- Spreads the pull of two bolts along the thin flange of a split tube clamp, so that the sheet closes evenly.
- The flange is 1 mm stainless sheet, 110 mm tall. Its flat part is 27 mm wide, from 57 to 84 mm from the tube's axis.
- Datum: the flange's lower edge and the tube's axis. Two M8 hexagon bolts pass through at heights of 22 and 88 mm, 71 mm from the axis. Their heads bear on this piece; a tapped counterpart lies behind the other flange.
- Pull: 500 N a bolt.
- Dry room, handled at every service.
- 480 a year.

Without a bar, 1 mm sheet would bow between bolts 66 mm apart. A flat strip of 4 mm S235 is enough, laser cut in one step with its holes and zinc plated.

It is 22 mm wide and 106 mm long, so it stays on the flange's flat and 2 mm inside each end. The corners are rounded by 2 mm for the hands. The bolt holes are 9 mm. Between them are two upright slots of 14 × 4 mm.

With 1,000 N spread over 106 mm, the moment is greatest midway between the bolts: 9.4 × (66² / 8 − 20² / 2) = 3,240 N mm. At the slots 18 mm of width is left, and the stress there is about 65 MPa, against a yield of 235.

CAD program (CadQuery, mm):

```python
"""Sleeve bar. x = 0 is the line of the bolts, 71 from the tube's axis; y is the height above the flange's lower edge.
The face z = 0 lies on the flange."""

import cadquery as cq

SLEEVE_H = 110
SLEEVE_BOLTS_Z = (22, 88)
BAR_W = 22
BAR_T = 4
CLEAR = {3: 3.4, 4: 4.5, 5: 5.5, 6: 6.6, 8: 9, 10: 10.5}

bar = (
    cq.Workplane("XY")
    .center(0, SLEEVE_H / 2)
    .rect(BAR_W, SLEEVE_H - 4)
    .extrude(BAR_T)
    .edges("|Z")
    .fillet(2)
)
slots = (
    cq.Workplane("XY")
    .center(0, SLEEVE_H / 2)
    .pushPoints([(0, -13), (0, 13)])
    .slot2D(14, 4, 90)
    .extrude(BAR_T)
)
bolt_holes = (
    cq.Workplane("XY")
    .pushPoints([(0, z) for z in SLEEVE_BOLTS_Z])
    .circle(CLEAR[8] / 2)
    .extrude(BAR_T)
)

result = bar.cut(slots).cut(bolt_holes)
```
